- Front half of a viscous clutch's oil chamber; it carries the fan.
- Datum: axis z, z 0 at the joint with the housing, front toward -z. Nothing beyond z -54.
- Housing: 166.9 mm spigot to z -8.8; six M4 screws on a 184 mm circle, reaching 7 mm in. O-ring 167 x 2 mm.
- Rotor: front face at z -15, ridges at radii 70, 74 and 78 mm, 6 mm high, 1.2 mm at the tip, 3 degrees of draft. It needs 0.5 mm sideways and 0.7 mm axially. Wipers at radius 83.1 mm.
- Shaft end: z -20.5, radius 10.5 mm.
- Fan: 5 mm plate, 173 mm bore, four M6 studs on a 207 mm circle.
- Loads: 300 N of fan thrust, 80 N m, 2 bar inside.
- Oil to 150 °C; 50,000 a year.

The cover is a pressure die casting in A380: light, a good conductor, and able to carry the grooves as cast.

The wall is 3 mm. Inside the ring of grooves it acts as a plate of 70 mm radius, and 2 bar gives 0.75 x 0.2 x 70²/3² = 82 MPa, before counting the 48 cooling fins. These end at z -40.4.

The bore is 167 mm. It centres the housing and leaves the wipers 0.4 mm. A step 1.55 mm deep squeezes the 2 mm O-ring by 22%.

Four lugs reach out to the studs, each joined to the nearest screw ear. With 75 N of thrust each, about 10 mm outside the rim, a 4 mm lug sees some 20 MPa. Their 12 mm bosses give the M6 studs 10 mm of thread. The boss ends and the 173 mm pilot are turned, so the fan runs true.

A shallow dish in the middle clears the shaft's end by 3.5 mm.

CAD program (FreeCAD, mm):

```python
"""Cover."""

from math import cos, radians, sin, tan

import FreeCAD as App
import Part
from FreeCAD import Vector

length, hex_z = 136.4, 96
body_r = 93.35
spigot_r = 83.5
wall = 3
draft = 2
fin_t = 1.4
fin_root_r = 0.8
screw_count = 6
screw_r = 92
screw_d = 4
ear_r = 7.4
stud_r = 103.5
stud_d = 6
boss_r = 7.7
boss_h = 12
lug_angles = (45, 135, 225, 315)
pilot_r, pilot_corner, run_out_d, run_out_h = spigot_r + wall, 7, 7, 2  # the fan centres on the turned pilot; a counterbore takes each stud's run-out
cover_parting, cover_flange_z, cover_ear_h, dish_r, dish_flat_r, dish_z = -2, -6, 8, 28, 20, -24
front_fin_count, front_fin_r = 48, (34, 56)
seal_r = 86.2
seal_depth = 1.55
ridges, ridge_w, ridge_h, ridge_draft, side_gap, tip_gap = (70, 74, 78), 1.2, 6, 3, 0.5, 0.7
chamber_r = 67.4
feed_r = 64
feed_w = 4
feed_count = 4
feed_angle = 15
rotor_bottom = -15
front_tips = rotor_bottom - tip_gap
screw_places = (screw_r, 0, screw_count)
stud_places = (stud_r, lug_angles[0], len(lug_angles))
origin, z_axis = Vector(0, 0, 0), Vector(0, 0, 1)


def around(shape, r, start, count):
    """Copies of a shape at radius r, spread evenly about z from a start angle."""
    shape = shape.translated(Vector(r, 0, 0))
    return [shape.rotated(origin, z_axis, start + k * 360 / count) for k in range(count)]


def unified(shape):
    """Joins faces that continue each other, cones and tori included."""
    unify = Part.ShapeUpgrade.UnifySameDomain(shape)
    unify.build()
    return unify.shape()


def outline(corners):
    """A face from its corners, (x, z) or (x, z, radius)."""
    points = [Vector(c[0], 0, c[1]) for c in corners]
    edges, ends = [], []
    for i, (corner, point) in enumerate(zip(corners, points)):
        start = end = point
        if len(corner) == 3:
            radius = corner[2]
            back = (points[i - 1] - point).normalize()
            ahead = (points[(i + 1) % len(points)] - point).normalize()
            half = back.getAngle(ahead) / 2
            start = point + back * (radius / tan(half))
            end = point + ahead * (radius / tan(half))
            middle = point + (back + ahead).normalize() * (radius / sin(half) - radius)
            edges.append(Part.Arc(start, middle, end).toShape())
        ends.append((start, end))
    for i in range(len(ends)):
        edges.append(Part.LineSegment(ends[i - 1][1], ends[i][0]).toShape())
    return Part.Face(Part.Wire(Part.sortEdges(edges)[0]))


def turned(corners, angle=360):
    """Revolves a section of (r, z) corners about z."""
    return outline(corners).revolve(origin, z_axis, angle)


def fin(side):
    """A drafted fin with rounded edges, from its side view; the first and last corners lie on its root."""
    root, crest = side[0][1], side[1][1]
    half = fin_t / 2 + abs(crest - root) * tan(radians(draft))
    over = crest + (crest - root) / 100
    section = [(-half, root), (half, root), (fin_t / 2, over), (-fin_t / 2, over), (-half, root)]
    taper = Part.Face(Part.makePolygon([Vector(0, y, z) for y, z in section])).extrude(Vector(stud_r, 0, 0))
    blank = outline(side).translated(Vector(0, -2 * half, 0)).extrude(Vector(0, 4 * half, 0))
    body = blank.common(taper).Solids[0]
    rounded = [e for e in body.Edges if abs(e.CenterOfMass.y) > 0.1 and e.CenterOfMass.z < root - 0.1]
    return body.makeFillet(0.5, rounded)


def finned(section, sides):
    """Revolves a section with a ring of fins on it, each blended into its own sector."""
    pitch, sectors = 360 / len(sides), {}
    for side in set(sides):
        (inner, root), (outer, _) = side[0], side[-1]
        foot = App.BoundBox(inner - 1, -2 * fin_t, root - wall, outer + 1, 2 * fin_t, root)
        sector = turned(section, pitch).rotated(origin, z_axis, -pitch / 2).fuse(fin(side)).Solids[0]
        blended = sector.makeFillet(fin_root_r, [e for e in sector.Edges if foot.isInside(e.BoundBox)])
        sectors[side] = blended.Solids[0]
    first, *others = [sectors[side].rotated(origin, z_axis, k * pitch) for k, side in enumerate(sides)]
    return unified(first.multiFuse(others))


def grooves(tips):
    """A casting's grooved face from inside outward."""
    slope = tan(radians(ridge_draft))
    foot = ridge_w / 2 + side_gap + (ridge_h - tip_gap) * slope
    top = foot - ridge_h * slope
    corners = []
    for r in ridges:
        corners += [(r - foot, tips), (r - top, tips - ridge_h, 0.5), (r + top, tips - ridge_h, 0.5), (r + foot, tips)]
    return corners


def feed_slots(tips):
    """Radial slots that lead the oil across a casting's ridges, into the outermost groove."""
    depth = ridge_h + 1.3
    top, bottom = tips + 1, tips + 1 - depth
    top_r = feed_w / 2
    bottom_r = top_r - depth * tan(radians(ridge_draft))
    reach = (ridges[-1] + 0.8 - feed_r - feed_w) / 2
    end = Part.makeCone(bottom_r, top_r, depth, Vector(reach, 0, bottom), z_axis, 180)
    end = end.rotated(Vector(reach, 0, 0), z_axis, -90)
    section = [(-bottom_r, bottom), (bottom_r, bottom), (top_r, top), (-top_r, top), (-bottom_r, bottom)]
    middle = Part.Face(Part.makePolygon([Vector(-reach, y, z) for y, z in section])).extrude(Vector(2 * reach, 0, 0))
    slot = middle.multiFuse([end, end.rotated(origin, z_axis, 180)]).removeSplitter()
    return around(slot, (feed_r + ridges[-1] + 0.8) / 2, feed_angle, feed_count)


floor, crest = front_tips - ridge_h, hex_z - length

# Each fan lug is a square corner with one side running to the nearest ear
stud_angle, ear_angle = radians(lug_angles[0]), radians(360 / screw_count)
stud = Vector(stud_r * cos(stud_angle), stud_r * sin(stud_angle), cover_parting)
ear = Vector(screw_r * cos(ear_angle), screw_r * sin(ear_angle), cover_parting)
side, edge = (ear - stud).Length, ear_r - 0.2
along = (ear - stud).normalize()
across = z_axis.cross(along)
lug_h = cover_parting - cover_flange_z
lug_section = [(-edge, 0), (side, 0), (side, -lug_h), (-edge + lug_h * tan(radians(draft)), -lug_h), (-edge, 0)]
# The boss round the stud fills the corner between the two bars, and the flange takes their inner ends
bar = Part.Face(Part.makePolygon([stud + across * y + z_axis * z for y, z in lug_section])).extrude(along * side)
lug = bar.fuse(bar.mirror(stud, along - across))
lug = lug.cut(Part.makeCylinder(body_r - 2, boss_h, Vector(0, 0, -boss_h)))
lugs = [lug, lug.mirror(origin, Vector(0, 1, 0))]
lugs += [one.rotated(origin, z_axis, 180) for one in lugs]

# The seam of each boss faces the axis
bosses = []
for places, r, h in (screw_places, ear_r, cover_ear_h), (stud_places, boss_r, boss_h):
    boss = turned([(0, 0), (r - 0.1, 0), (r, cover_parting), (r - 0.4, -h, 1), (0, -h)])
    bosses += around(boss.rotated(origin, z_axis, 180), *places)

# Flange, the fan's pilot and the dish; the front fins are long and short in turn
flange = turned(
    [(0, 0), (body_r, 0), (body_r, cover_parting), (body_r - 0.2, cover_flange_z), (pilot_r + 0.9, cover_flange_z, 1.5), (pilot_r + 0.7, -boss_h),
     (0, -boss_h)]
)
sides = [((r - 0.8, floor - 1), (r, crest, 6), (spigot_r - 1.8, crest, 6), (spigot_r - 1, floor - 1)) for r in front_fin_r]
dish = finned(
    [(0, -boss_h), (pilot_r, -boss_h), (pilot_r, floor - wall, pilot_corner), (dish_r, floor - wall, 5), (dish_flat_r, dish_z - wall, 5),
     (0, dish_z - wall)],
    sides * (front_fin_count // 2),
)
cover = unified(flange.multiFuse([dish] + lugs + bosses))

# Seal step, working chamber, grooves and threads; the chamber's seam runs along a feed slot
chamber = turned(
    [(0, 0), (seal_r, 0), (seal_r, -seal_depth), (spigot_r, -seal_depth), (spigot_r, front_tips), *grooves(front_tips)[::-1], (chamber_r, front_tips),
     (chamber_r - 0.4, floor, 1.5), (dish_r - 0.5, floor, 8), (dish_flat_r - 0.5, dish_z, 2), (0, dish_z)]
).rotated(origin, z_axis, feed_angle)
cover = cover.cut([chamber] + feed_slots(front_tips))
holes = []
for places, d in (screw_places, screw_d), (stud_places, stud_d):
    holes += around(Part.makeCylinder(d / 2, boss_h, Vector(0, 0, -boss_h)), *places)
run_out = Part.makeCone(run_out_d / 2 - 0.1, run_out_d / 2 + 0.1, 2 * run_out_h, Vector(0, 0, -run_out_h))
cover = cover.cut(holes + around(run_out, *stud_places))

result = unified(cover)
Part.show(result)
```
